- One side wall of a sweet launcher's box-shaped barrel. Datum: bore axis at the breech; X to the muzzle, Z up.
- An 18 mm square liner slides along its inner face. A thumb screw, M3, reaches it through this wall at X 108, Z 5.5.
- Floor sheet, Z −20 to −17: 14 mm fingers at X 20, 85, 130, 175.
- Roof sheet, underside Z 9.3: 14 mm fingers at X 85, 130, 175.
- Motor plate, 3 thick, underside Z 12: slots 10.2 long at X 11 and 28.
- Rear plate, X −3 to 0: slots 6.2 high at Z 6 and −15. Muzzle plate, X 200 to 203: one at Z −15.
- A sensor's lead, plug 10.2 × 2.5 mm, enters under the liner near X 152.
- Shares a 30 N sideways knock on the motor above.
- One a year.

The neighbours it joins are all 3 mm sheets that meet this wall at right angles, so it becomes another 3 mm sheet, laser-cut from MDF and glued at its fingers. The joints locate the barrel without a jig.

The wall is 200 mm long and 32 high, from 20 below the bore to 12 above it, so its top edge carries the motor plate. Two 10 mm tabs go up into that plate, two 6 mm tabs into the rear plate and one into the muzzle plate. They pass a share of any knock into the plates.

Notches for floor and roof are 14.2 mm long. The roof's begin at Z 9.3, which keeps the roof 0.3 mm off the liner, so that it still slides out.

Between liner and floor lies an 8 mm high duct. A 20 × 5 mm slot at Z −13.5 opens into it and passes the plug. The thumb screw gets a 3.4 mm hole.

CAD program (CadQuery, mm):

```python
"""Far side, drawn flat: X as in the brief, Y is the brief's Z. Z 0 is the outer face, and the thickness grows toward the liner."""

import cadquery as cq

THIN = 3
PLAY = 0.2  # fingers in notches
M3_HOLE = 3.4
BARREL_LEN = 200
BARREL_H = 32
LINER = 18
LINER_SCREW_AT = 108
LINER_SCREW_Z = 5.5
BARREL_UP = LINER / 2 + THIN
BARREL_DOWN = BARREL_H - BARREL_UP
ROOF_GAP = 0.3  # the roof stands clear of the liner, which slides out under it
FINGER, ROOF_FINGERS, FLOOR_FINGERS, TOP_TABS, TOP_TAB = 14, (85, 130, 175), (20, 85, 130, 175), (11, 28), 10
END_TAB, END_TAB_Z, BREECH_TAB_Z = 6, -15, 6
DUCT_Z = -13.5
DUCT_SLOT = (20, 5)
DUCT_SLOT_AT = 152


def barrel_side():
    """Notched for roof and floor, tabbed into the motor plate, the rear plate and the muzzle plate."""
    plate = cq.Workplane("XY").box(BARREL_LEN, BARREL_H, THIN, centered=False).translate((0, -BARREL_DOWN, 0))
    notches = (
        cq.Workplane("XY")
        .pushPoints(
            [(x, LINER / 2 + ROOF_GAP + THIN / 2) for x in ROOF_FINGERS]
            + [(x, THIN / 2 - BARREL_DOWN) for x in FLOOR_FINGERS]
        )
        .rect(FINGER + PLAY, THIN)
        .extrude(THIN)
    )
    top_tabs = (
        cq.Workplane("XY")
        .pushPoints([(x, BARREL_UP + THIN / 2) for x in TOP_TABS])
        .rect(TOP_TAB, THIN)
        .extrude(THIN)
    )
    end_tabs = (
        cq.Workplane("XY")
        .pushPoints([(BARREL_LEN + THIN / 2, END_TAB_Z), (-THIN / 2, END_TAB_Z), (-THIN / 2, BREECH_TAB_Z)])
        .rect(THIN, END_TAB)
        .extrude(THIN)
    )
    return plate.cut(notches).union(top_tabs).union(end_tabs)


# the sensor's lead runs under the liner
duct_slot = cq.Workplane("XY").center(DUCT_SLOT_AT, DUCT_Z).slot2D(*DUCT_SLOT).extrude(THIN)
liner_screw = cq.Workplane("XY").center(LINER_SCREW_AT, LINER_SCREW_Z).circle(M3_HOLE / 2).extrude(THIN)

result = barrel_side().cut(duct_slot).cut(liner_screw)
```
